In a suction-held window robot each track runs in a housing that stands over an opening in the suction floor, and outside air must not leak in round it. The floor's opening is 92 x 19.8 mm with R2 corners, centred in a flat seat of 108.4 x 26.2 mm. The housing's rim comes down over it, 2 mm above the seat: a frame with 2 mm walls, 106.5 x 24.4 mm outside. The room is at 3 kPa below the outside air, and the floor may bend about 0.5 mm away from the rim under that load. Water and dirt reach the joint, and the track must pass freely. Two go into each robot, 100,000 a year.

The joint has to stay shut while its gap grows from 2 to about 2.5 mm. A 3 mm gasket is squeezed by 1 mm at first and still by 0.5 mm when the floor has bent. It has to be soft, or it would push the floor down itself, so closed-cell foam is the choice; it also takes up no water.

The outline fills the seat, 108.4 x 26.2 mm, which places the gasket without marks. The window is 94 x 19.8 mm. That leaves 3.2 mm of foam along the sides, where the 2 mm rim lands with some to spare, and 7.2 mm at the ends. Nothing reaches into the track's opening.

It is a flat shape of one thickness, so it is die-cut from sheet with an adhesive back and stuck into the seat before the housing goes on.

CAD program (build123d, mm):

```python
"""Track gasket."""

from build123d import *

DRAFT = 0.75
CUT = Mode.SUBTRACT
WELL_L = 46
GASKET_T, GASKET_OUT, GASKET_IN = 3, (54.2, 13.1, 1), (WELL_L + 1, 9.9, 2)  # half length, half width, corner radius


def rounded(x0, x1, y0, y1, r=0, grow=0):
    with BuildSketch() as plan:
        with Locations(((x0 + x1) / 2, (y0 + y1) / 2)):
            if r:
                RectangleRounded(x1 - x0 + 2 * grow, y1 - y0 + 2 * grow, r)
            else:
                Rectangle(x1 - x0 + 2 * grow, y1 - y0 + 2 * grow)
    return plan.sketch


def raised(plan, z):
    return plan.moved(Location((0, 0, z)))


def pad(plan, z0, z1, draft=DRAFT, mode=Mode.ADD):
    return extrude(raised(plan, z0), amount=abs(z1 - z0), dir=(0, 0, 1 if z1 > z0 else -1), taper=draft, mode=mode)


with BuildPart() as gasket:
    for (x, y, r), mode in ((GASKET_OUT, Mode.ADD), (GASKET_IN, CUT)):
        pad(rounded(-x, x, -y, y, r), 0, GASKET_T, 0, mode)

result = gasket.part
```
